- Purpose: hold a lidar level at its height above a robot's steel deck. Datum: the lidar's axis and the deck's top.
- Lidar: base 60 × 60, weighs 250 g, underside 13 mm above the deck. M3 threads, 8 deep, on a 40 mm square, reached only from below.
- Deck: M4 threads 44 mm to each side of the axis.
- Room: 52 mm to the side, the deck's edge lies 31 mm ahead of the axis. A cable grommet begins 56 mm to the right, behind the axis.
- The lidar's plugs are at its rear.
- The robot starts and stops gently, and rolls over door bars.
- Indoors, under covers. 400 a year.

The lidar's screws come from below, yet it stands only 13 mm up. So the two are joined on the bench, and the bracket then goes on the deck with screws from above. That asks for a raised table with a foot on each side.

I fold it from 2 mm steel, laser-cut and powder coated. At 400 a year this needs no tool of its own, and spacers would be loose parts to lose. The table's top lies 13 mm above the deck and leaves 11 mm below it, enough for the heads of M3 screws.

The two upright webs stand 60 mm apart inside, clear of the screws on the 40 mm square. The feet reach 52 mm out, past the M4 screws and short of the grommet. The bracket is 50 mm deep, which keeps it 6 mm inside the deck's edge. For 250 g the sheet is far stronger than it needs to be.

CAD program (build123d, mm):

```python
"""Lidar bracket. Its origin lies on the ground under the lidar's axis, so the deck's top is at z = 183; +y points ahead."""

import math
from build123d import *

DECK_T = 4
THIN = 2
CLEAR = {3: 3.4, 4: 4.5, 5: 5.5, 6: 6.6, 8: 9}  # clearance holes, ISO 273 medium
SIDES = (-1, 1)  # left, right
DECK_Z = 179
DECK_TOP = DECK_Z + DECK_T
LIDAR_HOLES = 40
LIDAR_Z = 196
LIDAR_BRACKET, LIDAR_BRACKET_L, LIDAR_SCREW_X = (32, 52), 50, 44


def tan(degrees):
    return math.tan(math.radians(degrees))


def grid(size, at=(0, 0)):
    """The four corners of a rectangular hole pattern."""
    return [(at[0] + s * size[0] / 2, at[1] + t * size[1] / 2) for s in SIDES for t in SIDES]


def outline(corners):
    """A closed sketch through corners (x, y) or (x, y, radius)."""
    points = [Vector(c[:2]) for c in corners]
    arcs = []
    for corner, before, point, after in zip(corners, points[-1:] + points, points, points[1:] + points[:1]):
        back, on = (before - point).normalized(), (after - point).normalized()
        reach = sum(corner[2:]) / tan(back.get_angle(on) / 2)
        arcs.append((point + back * reach, -back, point + on * reach))
    edges = [Edge.make_tangent_arc(*arc) for arc in arcs if (arc[0] - arc[2]).length > 1e-6]
    edges += [Edge.make_line(a[2], b[0]) for a, b in zip(arcs, arcs[1:] + arcs[:1]) if (a[2] - b[0]).length > 1e-6]
    face = Face(Wire(edges))
    return Sketch([face if face.normal_at().Z > 0 else -face])


def inset(corners, by):
    """An open run of corners moved to its left; each radius keeps its centre."""
    points = [Vector(c[:2]) for c in corners]
    ways = [(b - a).normalized() for a, b in zip(points, points[1:])]
    moved = []
    for corner, point, before, after in zip(corners, points, ways[:1] + ways, ways + ways[-1:]):
        point += Vector(0, 0, 1).cross(before + after) * (by / (1 + before.dot(after)))
        moved.append((point.X, point.Y, *[r - by * math.copysign(1, before.cross(after).Z) for r in corner[2:]]))
    return moved


def folded(run, thickness):
    """The section of a folded sheet that lies to the left of a run of corners."""
    points = [Vector(p) for p in run]
    bends = [(*p, thickness * (2 if (b - a).cross(c - b).Z > 0 else 1)) for p, a, b, c in zip(run[1:], points, points[1:], points[2:])]
    near = [run[0], *bends, run[-1]]
    return outline(near + inset(near, thickness)[::-1])


def holes(points, d):
    """A sketch of like holes."""
    with BuildSketch() as sketch:
        with Locations(*points):
            Circle(d / 2)
    return sketch.sketch


half = [(LIDAR_BRACKET[1], DECK_TOP), (LIDAR_BRACKET[0] - THIN, DECK_TOP), (LIDAR_BRACKET[0] - THIN, LIDAR_Z - THIN)]
with BuildPart() as bracket:
    extrude(Plane.XZ * folded([(-x, z) for x, z in half] + half[::-1], THIN), LIDAR_BRACKET_L / 2, both=True)
    extrude(holes([(s * LIDAR_SCREW_X, 0) for s in SIDES], CLEAR[4]), LIDAR_Z, mode=Mode.SUBTRACT)
    extrude(holes(grid((LIDAR_HOLES, LIDAR_HOLES)), CLEAR[3]), LIDAR_Z, mode=Mode.SUBTRACT)

result = bracket.part
```
